Job: the cover that keeps the battery in the belly of a 200 g combat robot, and comes off for every charge.

Coordinates in mm, x rearward, y across, z up from the belly. The opening takes in x −16.5 to −2 over y ±47, plus an arm forward to x −38 between y 27 and 39. The bay is 14 high, and the pack and its tolerance need 12 of that. The pack is 60 x 12.5, centred at (−8.25, −16.5).

Around the opening you may cut seats into the body. Forward of its long part and on the arm's inner side it is solid for 12, and 9 deep. Behind it there are 5 of solid where |y| is 15 to 27, but only 2 elsewhere.

Nothing may stand below the belly. Loads are 50 N at one point, inward from a thumb and outward from the pack. Make two a year.

The hatch is opened often and hit from both sides. I print it solid in PETG on its outer face.

The plate is 1.8 thick, which leaves the pack its 12. Its rim is bevelled at 45 degrees, so an inward push is carried by the walls round the opening.

Outward, two tongues 10 wide at y ±21 hook the rear edge, where there is solid to hook into. They lean at 45 degrees, so they print without support and swing in. Three tabs, 3 thick, hold the front and the arm with countersunk M2.5 screws at (−21, −35), (−21, 0) and (−30, 22.5). The heads sink flush. With tongues on one side only, the screws to undo are three.

The long plate is the weak spot. For a lasting outward load at one point I allow 35 N, so the 50 N target is missed there. A short blow of 50 N is still to be tested.

The model, in CadQuery:

```python
"""Hatch."""

import cadquery as cq

FIT = 0.2  # play a side between printed pieces
LEAD_IN = 0.4
BAY_BACK = -2
BAY_L = 14.5
BAY_W = 94
BAY_FRONT = BAY_BACK - BAY_L
ARM_FRONT = -38
ARM_Y = 33
ARM_W = 12
HATCH_T, HATCH_BEVEL = 1.8, 1
TONGUE_DY, TONGUE_W, TONGUE_L, TONGUE_T = 42, 10, 2, 2.6
TAB_T, TAB_W, TAB_REACH = 3, 10, 4.5  # the reach is from the bay's wall to the screw
TABS = [((BAY_FRONT - TAB_REACH, -35), 0), ((BAY_FRONT - TAB_REACH, 0), 0), ((-30, ARM_Y - ARM_W / 2 - TAB_REACH), 90)]  # screw and turn
HATCH_HEAD_D = 5.6
HATCH_CLEAR = 2.9


def pin_row(ways, pitch):
    return [(k - (ways - 1) / 2) * pitch for k in range(ways)]


def bay_plan(grown=0):
    """The bay and its arm, seen from below."""
    return (
        cq.Sketch()
        .push([(BAY_BACK - BAY_L / 2, 0)])
        .rect(BAY_L + 2 * grown, BAY_W + 2 * grown)
        .reset()
        .push([((ARM_FRONT + BAY_BACK) / 2, ARM_Y)])
        .rect(BAY_BACK - ARM_FRONT + 2 * grown, ARM_W + 2 * grown)
        .reset()
        .clean()
    )


def hatch_blank(play=0):
    """A plate whose bevelled sides bear on the bay's walls under a knock, and the blocks for its tabs."""
    blank = (
        cq.Workplane("XY")
        .placeSketch(bay_plan(HATCH_BEVEL - play))
        .extrude(HATCH_T)
        .faces(">Z")
        .edges()
        .chamfer(HATCH_BEVEL)
    )
    tab = (
        cq.Workplane("XY")
        .center(TAB_W / 4, 0)
        .rect(1.5 * TAB_W + 2 * (FIT - play), TAB_W + 2 * (FIT - play))
        .extrude(TAB_T)
        .edges("|Z")
        .fillet(TAB_W / 4 - play)
    )
    for (x, y), turn in TABS:
        blank = blank.union(tab.rotate((0, 0, 0), (0, 0, 1), turn).translate((x, y, 0)))
    return blank


hatch = hatch_blank(FIT).cut(
    cq.Workplane("XY", origin=(0, 0, HATCH_T)).placeSketch(bay_plan(FIT)).extrude(TAB_T)
)
hatch = hatch.faces(">Z").edges().chamfer(LEAD_IN)

# The tongues lean back at 45 degrees, over the ledges of their slots
heel = HATCH_BEVEL - FIT
tongue = (
    cq.Workplane("XZ")
    .polyline([
        (-FIT, 0),
        (heel, 0),
        (heel + TONGUE_L, TONGUE_L),
        (heel + TONGUE_L, TONGUE_T),
        (TONGUE_T - HATCH_T, TONGUE_T),
        (0, HATCH_T),
        (-FIT, HATCH_T),
    ])
    .close()
    .extrude(TONGUE_W / 2, both=True)
)
for y in pin_row(2, TONGUE_DY):
    hatch = hatch.union(tongue.translate((BAY_BACK, y, 0)))

# The screws enter from below; on the YX plane a point is (y, x)
hatch = (
    hatch.copyWorkplane(cq.Workplane("YX"))
    .pushPoints([(y, x) for (x, y), turn in TABS])
    .cskHole(HATCH_CLEAR, HATCH_HEAD_D, 90)
)

result = hatch
```
